We need the half of a breaker pole's case that holds the mechanism. Parts drop in from its open side; a 3.7 mm closing half completes the 17.6 mm width. Positions: forward of the rail's face, above its middle, in mm.

- Rail: 35 x 7.5 mm; a sprung clip takes the lower lip
- Panel cut-out: 46 mm high; front at 66
- Pivot pin: 2 mm, at (49, 12)
- Handle: drum 15.4 mm across, 9.8 mm wide, axis (62.5, -9.5), swings 85°
- Rivets: 2.5 mm, at (7, 35), (30, 3.5), (6.5, -26) and the handle's axis; 4.4 x 7 mm sleeves of the closing half surround the first three
- Terminals: M5 screws with 9.5 mm heads at ±33.5, tightened to 2 N m in 12 x 8.4 mm cages
- Wire shields: snap on at ±41.5

Inside: 277 V and arcs. Air: -40 to 40 °C. 400,000 a year.

One open tray has to carry the mechanism and keep 277 V away from rail, rivets and fingers. I mould it in PA6-GF30 V0, which is stiff and flame-retardant. The pockets draw toward the open side. The closing half leaves a depth of 13.9 mm; the outer walls are mostly 1.4 mm thick.

The rail recess is 35.4 mm high, 0.4 mm more than the rail, with a fixed hook for the upper lip.

Three posts have 4.55 mm sockets, 7.15 mm deep. The sleeves fill them, so only a long joint leads from live metal to a rivet. A fourth post, 4.6 mm across, carries the handle and takes a rivet through its middle.

Ribs of 1.2 mm and thick pads box in each cage, because the screw's torque tries to turn it with 2 N m / 12 mm = 170 N. The screwdriver holes are 7 mm across, smaller than the screw heads, so the screws stay in. One slide forms both holes.

The part in FreeCAD (millimetres):

```python
"""Base."""

import math

import FreeCAD as App
import Part
from FreeCAD import Vector

POLE = 17.6
FRONT = 66
NOSE = 22.5
SHOULDER = 51.8
END = 41.5
SIDE, FLOOR, SEAT = POLE / 2, 7, 5.1  # outer face, inner face and pad tops, from the pole's middle
PARTING, WALL, RIB, DRAFT, PLAY = -SEAT, 1.4, 1.2, 0.5, 0.15
RAIL, LIP, HOOK, FOOT = 17.7, 1.2, 2, -4.5  # foot for the EN 60715 hat rail 35 x 7.5
HUB, BULGE = (62.5, -9.5), 8
OUTLINE = [(-5.4, END), (-5.4, 30), (-3.2, RAIL - HOOK), (-LIP - 0.5, RAIL - HOOK), (-LIP, RAIL - HOOK + 0.6), (-LIP, RAIL), (0, RAIL),
           (0, 15), (2, 15), (2, 11), (0, 11), (0, -RAIL), (FOOT, -RAIL), (FOOT, -END), (SHOULDER, -END), (SHOULDER, -NOSE),
           (FRONT, -NOSE, 0.8), (FRONT, NOSE, 0.8), (SHOULDER, NOSE), (SHOULDER, END)]
STEP = [(SHOULDER - WALL, END - WALL), (SHOULDER - WALL, NOSE - WALL), (FRONT - WALL, NOSE - WALL)]
INSIDE = [(-3.8, END - WALL), (-3.8, 30), (-2.3, RAIL + WALL), (2.1, RAIL + WALL), (2.1, 16.4), (3.4, 16.4), (3.4, 9.6), (WALL, 9.6), (WALL, -RAIL - WALL),
          (FOOT + WALL, -RAIL - WALL), (FOOT + WALL, WALL - END), *[(x, -y) for x, y in STEP], *reversed(STEP)]
RIM_FRONT = [(2.55, -25), (2.55, 8.45), (4.55, 8.45), (4.55, 17.55), (3.25, 17.55), (3.25, 20.25), (-1.3, 20.25), (-2.65, 30)]
POSTS = [(7, 35), (30, 3.5), (6.5, -26)]
RIVETS = [*POSTS, HUB]
RIVET_D = 2.5
SINK_D = 4.6
SINK = 2.6
DOWEL_HOLES = [((41.5, -20.2), 3), ((60.5, -19.5), 2.6), ((-2, 30.5), 2)]  # for accessories
POST_D, SLEEVE_D, SLEEVE, HUB_D, SPIGOT_D, SPIGOT = 6.4, 4.4, 7, 4.6, 4.35, 1.6
PEG_D = 2
RECESS, PORT, PORT_SIZE, PORT_HOOK = 0.9, (52.7, 16.6), (22.4, 8.2), 6.7
WINDOW, WINDOW_H, WINDOW_FROM = (FRONT - WALL / 2, 7.4), 2.2, -1.9
VENTS = (5.2, 8.2, 11.2)
FRAME = 48
FACE = 55
KEY_HOOK = [(41, 40.5), (41, 38.5), (45.5, 38.5), (45.5, 30.5), (41, 28.5), (41, NOSE)]
KEY_RAMP = 2.5
UPPER_KEY = [(6.5, END), (12.5, END, 5.5), (12.5, 34.5), (35, 34.5), (35, 40.5), *KEY_HOOK]
LOWER_KEY = [(10, END), (13.5, 37.5), (14, 34.5), (35, 34.5), (35, 36), (38, 36), (38, 40.5), *KEY_HOOK]
TERMINAL = 33.5
ACCESS_D = 7
SCREW_L = 14
TONGUE_W = 8
TONGUE_T = 1.2
TONGUE = 30
OPENING = 7.5
POCKET = 9.9
CAGE_T = 1.5
CAGE_W = 12
CAGE_H = 8.4
APRON_L = 7.6
SCREW_TIP, CAGE_FLOOR = TONGUE + TONGUE_T / 2, TONGUE - TONGUE_T / 2 - OPENING
AXIS = 41
YOKE_T = 1.2
YOKE_TOP = 1
YOKE_BACK = 48.8
CORE_FACE = -2.5
AIR_GAP = 3.6
PLUNGER_L = 16
TUBE_FLOOR = 1
PLUNGER_TOP = CORE_FACE - AIR_GAP
HORN_BACK = 26.3
CHUTE = (14.65, -11)
PLATE_L = 16
CHEEK_L = 22.2
LINER_PEGS = [(9, 1), (21, 8)]
BRACKET_LEG = 26.15
ADJUSTER = 1.2
PIVOT = (49, 12)
BORE = 2.1
OPEN = 19
CARRIER_Z = (0.9, 3.9)
WEB_X = -2
RETURN_SEAT = (1.3, -9)
RETURN_R = 1.7
COUPLER_D = 2.2
COUPLER_AT = 6.6
COUPLER_TRAVEL = (-3.4, 0.5)
TWIST_WIRE = 0.4
TWIST_R = 4.1
PARK_ANGLE, PARK_Z = 44, 3.9
SPRINGS = {  # wire, outside, active coils, free length, fitted length
    "Clip spring": (0.4, 3, 9, 12, 9.6)}
OFF = -40
SWING = 85
DRUM = 7.7
LUG = 2.3
RESET_SWING = 6
CORING_R = 5.1
CLIP_TRAVEL = 2.4
CLIP_WEDGE = 0.4
CLIP_LUG = -END + WALL + SPRINGS["Clip spring"][4]
CLIP_STOP = CLIP_LUG + 1.5
COUPLER_PIN = Vector(*PIVOT, 0) + App.Rotation(Vector(0, 0, 1), -OPEN).multVec(Vector(WEB_X + COUPLER_D / 2, COUPLER_AT, 0))


def outline(corners, z, inset=0):
    """The edges round corners (x, y) or (x, y, radius) at height z, with all sides moved in by inset."""
    points = [Vector(corner[0], corner[1], z) for corner in corners]
    following = points[1:] + points[:1]
    area = sum(a.x * b.y - a.y * b.x for a, b in zip(points, following))
    up = Vector(0, 0, 1 if area > 0 else -1)
    normals = [up.cross((b - a).normalize()) for a, b in zip(points, following)]  # these point inward
    arcs = []
    for i, corner in enumerate(corners):
        before, after = normals[i - 1], normals[i]
        miter = (before + after) * (1 / (1 + before.dot(after)))
        if len(corner) == 3:
            radius = math.copysign(corner[2], up.dot(before.cross(after)))  # negative in a hollow corner
            centre = points[i] + miter * radius
            middle = (before + after).normalize()
            arcs.append([centre - normal * (radius - inset) for normal in (before, middle, after)])
        else:
            arcs.append([points[i] + miter * inset])
    edges = []
    for arc, next_arc in zip(arcs, arcs[1:] + arcs[:1]):
        if len(arc) == 3:
            edges.append(Part.Arc(*arc).toShape())
        if (next_arc[0] - arc[-1]).Length > 1e-6:
            edges.append(Part.makeLine(arc[-1], next_arc[0]))
    return edges


def box(x0, y0, x1, y1):
    return [(x0, y0), (x1, y0), (x1, y1), (x0, y1)]


def disc(centre, d, z0, z1, taper=0):
    """A round prism from z0 to z1; a taper narrows it toward z1."""
    end_r = d / 2 - abs(z1 - z0) * math.tan(math.radians(taper))
    (low, low_r), (high, high_r) = sorted([(z0, d / 2), (z1, end_r)])
    if taper:
        return Part.makeCone(low_r, high_r, high - low, Vector(*centre, low))
    return Part.makeCylinder(d / 2, high - low, Vector(*centre, low))


def prism(corners, z0, z1, taper=0):
    """A solid on the corners' outline from z0 to z1; a taper narrows it toward z1."""
    start = outline(corners, z0)
    if not taper:
        return Part.Face(Part.Wire(start)).extrude(Vector(0, 0, z1 - z0))
    end = outline(corners, z1, abs(z1 - z0) * math.tan(math.radians(taper)))
    faces = [Part.Face(Part.Wire(start)), Part.Face(Part.Wire(end))]
    for e0, e1 in zip(start, end):
        a0, b0 = e0.valueAt(e0.FirstParameter), e0.valueAt(e0.LastParameter)
        a1, b1 = e1.valueAt(e1.FirstParameter), e1.valueAt(e1.LastParameter)
        if isinstance(e0.Curve, Part.Circle):
            angle = math.degrees(e0.LastParameter - e0.FirstParameter)
            faces.append(Part.makeLine(a0, a1).revolve(e0.Curve.Center, e0.Curve.Axis, angle))
        else:
            faces.append(Part.Face(Part.makePolygon([a0, b0, b1, a1, a0])))
    return Part.Solid(Part.Shell(faces))


def case_outline(corners, inset=0):
    """The corners, with the bulge round the handle blended into the front."""
    front, bulge, blend = FRONT - inset, BULGE - inset, 4 + inset
    tilt = math.acos((front + blend - HUB[0]) / (bulge + blend))  # of the tangent between bulge and blend
    rise = (bulge - (front - HUB[0]) * math.cos(tilt)) / math.sin(tilt)
    i = [corner[0] for corner in corners].index(front) + 1
    return [*corners[:i], (front, HUB[1] - rise, blend), (HUB[0] + bulge / math.cos(tilt), HUB[1], bulge),
            (front, HUB[1] + rise, blend), *corners[i:]]


def make_window(play=0):
    x, y = WALL / 2 + 2 * play, WINDOW_H / 2 + play
    pane = prism(box(-x, -y, x, y), WINDOW_FROM + play, -SIDE)
    # V edges, held in grooves of the case
    edges = prism([(-x, -y), (0, -y - 0.4), (x, -y), (x, y), (0, y + 0.4), (-x, y)], WINDOW_FROM + play, -FLOOR + 0.2 - play)
    return pane.fuse(edges)


# Outside
part = prism(case_outline(OUTLINE), PARTING, SIDE, DRAFT)
# Recesses for the shields' cheeks and the side cover
for key, up in ((UPPER_KEY, 1), (LOWER_KEY, -1)):
    corners = [*key, (FACE, NOSE), (FACE, FRAME), (key[0][0], FRAME)]
    part = part.cut(prism([(x, up * y, *r) for x, y, *r in corners], SIDE, SIDE - RECESS))
    x, y = KEY_HOOK[1]  # ramp that lifts the cheek over the key
    ramp = [Vector(x, up * y, SIDE), Vector(x, up * y, SIDE - RECESS), Vector(x, up * (y - KEY_RAMP), SIDE)]
    part = part.cut(Part.Face(Part.makePolygon(ramp + ramp[:1])).extrude(Vector(KEY_HOOK[2][0] - x, 0, 0)))
port_x, port_y = PORT_SIZE[0] / 2 + PLAY, PORT_SIZE[1] / 2 + PLAY
part = part.cut(prism(box(PORT[0] - port_x, PORT[1] - port_y, PORT[0] + port_x, PORT[1] + port_y), SIDE, SIDE - RECESS))
# Counterbores and accessory holes
part = part.cut([disc(at, SINK_D, SIDE, SIDE - SINK) for at in RIVETS] + [disc(at, d, SIDE, SIDE - SINK) for at, d in DOWEL_HOLES])
part = part.cut(disc((HUB[0] + 6, HUB[1]), 1.4, SIDE, SIDE - RECESS))

# Inside
near, far, back, apron = TERMINAL - POCKET / 2, TERMINAL + CAGE_H / 2, CAGE_FLOOR - CAGE_T, CAGE_FLOOR - APRON_L - 0.4
spring_y, yoke_x, tube_end, rim = PIVOT[1] + RETURN_SEAT[1], YOKE_BACK + YOKE_T / 2 + 0.25, PLUNGER_TOP - PLUNGER_L - TUBE_FLOOR - 0.05, END - 0.5
chute_back, chute_front, chute_end = CHUTE[0] - CHEEK_L / 2 - 0.1, CHUTE[0] + CHEEK_L / 2 + 0.1, CHUTE[1] - PLATE_L / 2 - 0.1
under, over = BRACKET_LEG - TONGUE_T / 2 + 0.05, BRACKET_LEG + TONGUE_T / 2 - 0.05
terminal = [(back - RIB, near - RIB, SHOULDER - 0.5, near), (back - RIB, near - RIB, back, far), (apron - RIB, far - RIB, back, far),
            (apron - RIB, far - RIB, apron, rim), (SCREW_TIP + SCREW_L + 3.8, near - RIB, SHOULDER - 0.5, rim)]
walls = [*[box(x0, up * y0, x1, up * y1) for x0, y0, x1, y1 in terminal for up in (1, -1)],  # round each cage, its apron and its screw's head
         box(HORN_BACK + 0.6, -near + 0.5, HORN_BACK + 0.6 + RIB, 2.5),  # between arc chute and coil
         box(yoke_x, tube_end - RIB, yoke_x + RIB, -2), box(AXIS - 3, tube_end - RIB, SHOULDER - 0.5, tube_end),  # round the yoke
         box(44.6, YOKE_TOP + YOKE_T + 0.3, PIVOT[0] + RETURN_SEAT[0] - RETURN_R, 4.7),  # holds the yoke and stops the opening carrier
         box(apron - RIB, over, apron, far), box(25.6, over, 28, near - 0.5), box(10.8, under - RIB, 28, under),  # grip the bracket
         box(chute_back + 0.4, CLIP_STOP, chute_back + 0.4 + RIB, chute_end),  # holds the runner's end and the chute
         [(-1, -RAIL - 0.5), (-1, CLIP_STOP), (2.3, CLIP_STOP), (2.3, -rim), (3.5, -rim),
          (3.5, CLIP_STOP), (5, CLIP_STOP), (5, CLIP_STOP + RIB), (0.2, CLIP_STOP + RIB), (0.2, -RAIL - 0.5)],  # clip chamber
         *[box(FRONT - 2.5, spring_y + way * 2.15, FRONT - 0.5, spring_y + way * 3.15) for way in (1, -1)]]  # seat the opening spring
pads = [*[box(back - 0.5, up * y0, SHOULDER - 0.5, up * y1) for y0, y1 in ((near - 0.5, far - CAGE_H - PLAY), (far + PLAY, rim)) for up in (1, -1)],
        box(YOKE_BACK - 1, -12, yoke_x + 0.5, -10), box(YOKE_BACK - 1, -4, yoke_x + 0.5, -2.5), box(22, chute_end - RIB, HORN_BACK + 1, chute_end),
        box(1, -RAIL, chute_back, -4), box(chute_front, chute_end, HORN_BACK + 1, -4), [(-6, 30), (-6, 0), (0, 0), (0, -25), *RIM_FRONT]]
cavity = prism(case_outline(INSIDE, WALL), PARTING, FLOOR, DRAFT)
cavity = cavity.cut([disc(HUB, SINK_D + 2, FLOOR, SEAT)] + [disc(at, d + 2, FLOOR, SEAT) for at, d in DOWEL_HOLES]
                    + [prism(pad, FLOOR, SEAT) for pad in pads])
cavity = cavity.cut([prism(box(back - 0.5, up * TERMINAL - RIB / 2, SHOULDER - 0.5, up * TERMINAL + RIB / 2), FLOOR, CAGE_W / 2 + PLAY)
                     for up in (1, -1)])
cavity = cavity.cut([prism(wall, FLOOR, PARTING, DRAFT) for wall in walls]
                    + [disc(at, POST_D, FLOOR, PARTING, DRAFT) for at in POSTS] + [disc(HUB, HUB_D, FLOOR, PARTING, DRAFT)])
part = part.cut(cavity)

part = part.fuse([disc(at, PEG_D - 0.1, FLOOR, SEAT) for at in LINER_PEGS])
part = part.fuse(disc(PIVOT, 4.4, FLOOR, SEAT, DRAFT))
part = part.fuse(prism(box(FRONT - 2.5, spring_y - 1, FRONT - WALL + 0.2, spring_y + 1), FLOOR, sum(CARRIER_Z) / 2 + 2.2, DRAFT))
part = part.cut(disc(PIVOT, BORE, SEAT, FLOOR + PLAY))
# The cover's sleeves run deep into the base's posts, so that about 9 mm of joint lie between live metal and a rivet
part = part.cut([disc(at, SLEEVE_D + PLAY, PARTING, PARTING + SLEEVE + PLAY, DRAFT) for at in POSTS])
part = part.fuse(disc(HUB, SPIGOT_D, PARTING, PARTING - SPIGOT + 0.1))
part = part.cut([disc(at, RIVET_D + 0.4, SIDE, -SIDE, DRAFT) for at in RIVETS])
# Port for the trip coupler, and holes for the side cover's hooks
x0, x1, y, r = COUPLER_PIN.x + COUPLER_TRAVEL[0], COUPLER_PIN.x + COUPLER_TRAVEL[1], COUPLER_PIN.y, (COUPLER_D + 0.4) / 2
slot = Part.Wire([
    Part.makeLine(Vector(x0, y - r, FLOOR), Vector(x1, y - r, FLOOR)),
    Part.Arc(Vector(x1, y - r, FLOOR), Vector(x1 + r, y, FLOOR), Vector(x1, y + r, FLOOR)).toShape(),
    Part.makeLine(Vector(x1, y + r, FLOOR), Vector(x0, y + r, FLOOR)),
    Part.Arc(Vector(x0, y + r, FLOOR), Vector(x0 - r, y, FLOOR), Vector(x0, y - r, FLOOR)).toShape()])
part = part.cut(Part.Face(slot).extrude(Vector(0, 0, SIDE - FLOOR)))
for way in (1, -1):
    x = PORT[0] + way * (PORT_HOOK - 0.6)
    part = part.cut(prism(box(x - 0.65, PORT[1] - 1.3, x + 0.65, PORT[1] + 1.3), FLOOR, SIDE))
# Window seat and the rail clip's way out
part = part.cut(make_window(0.08).translated(Vector(*WINDOW, 0)))
part = part.cut(prism(box(FOOT + WALL - 0.1, -RAIL - CLIP_TRAVEL - 0.6, -LIP + CLIP_WEDGE + 0.15, -RAIL + 1), PARTING, FLOOR, DRAFT))

# Handle slot
handle_slot = prism(box(FRONT - 2, HUB[1] - DRUM - 0.3, FRONT + BULGE, HUB[1] + DRUM + 0.3), PARTING, SEAT, DRAFT)
part = part.cut(handle_slot.cut(disc(HUB, SINK_D + 1.5, PARTING, SEAT, -DRAFT)))
# Stops for the handle's lug, OFF with swing to spare for the reset
on, off, park = [App.Placement(Vector(*HUB, 0), App.Rotation(Vector(0, 0, 1), angle)).toMatrix()
                 for angle in (OFF + SWING, OFF - RESET_SWING, PARK_ANGLE)]
part = part.fuse([prism(box(-DRUM - LUG, -1.2, -DRUM - 0.5, -7.7), FLOOR, CARRIER_Z[0], DRAFT).transformed(on),
                  prism(box(-DRUM - LUG, 1.2, -DRUM - 0.5, 4.2), FLOOR, CARRIER_Z[0], DRAFT).transformed(off),
                  prism(box(58.4, -0.6, FRONT - 1, 0.7), FLOOR, CARRIER_Z[0], DRAFT)])
# The handle spring is wound up between its seat and a parking post, from which the handle picks up its tang
part = part.fuse([prism(box(-DRUM - 1, -6, -4.5, -TWIST_R - TWIST_WIRE / 2), FLOOR, SEAT).transformed(on),
                  prism(box(CORING_R - 0.6, -0.6, DRUM - 0.5, 0.6), FLOOR, SEAT).transformed(park)])
part = part.fuse(prism(box(CORING_R - 0.6, -0.6, CORING_R + 0.7, 0.6), SEAT, PARK_Z).transformed(park))
# Wire mouths, with a ledge under each tongue, slots for the tongues, gas vents, the clip's tail and the key slot for calibration
for up in (1, -1):
    for front, top in ((TONGUE - 2, 4.2), (TONGUE, 2.8)):
        part = part.cut(prism(box(CAGE_FLOOR, up * (END - 2), front, up * (END + 1)), PARTING, top, DRAFT))
    part = part.cut(prism(box(TONGUE - TONGUE_T / 2 - 0.2, up * 27, SCREW_TIP + 0.2, up * (END + 1)), PARTING, TONGUE_W / 2 + PLAY, DRAFT))
part = part.cut([prism(box(x - 1, -END - 1, x + 1, -END + 2), PARTING, SEAT, DRAFT) for x in VENTS])
part = part.cut(prism(box(FOOT + WALL - 0.1, -END - 1, -LIP + 0.2, -END + 2), PARTING, 4.8, DRAFT))
part = part.cut(prism(box(ADJUSTER - 1.2, END - 2, ADJUSTER + 1.2, END + 1), PARTING, 1.2, DRAFT))
# Screwdriver holes, smaller than the screw heads and too deep for a finger
part = part.cut([Part.makeCylinder(ACCESS_D / 2, 4, Vector(SHOULDER, up * TERMINAL, 0), Vector(-1, 0, 0)) for up in (1, -1)])

result = part.removeSplitter()
Part.show(result)
```
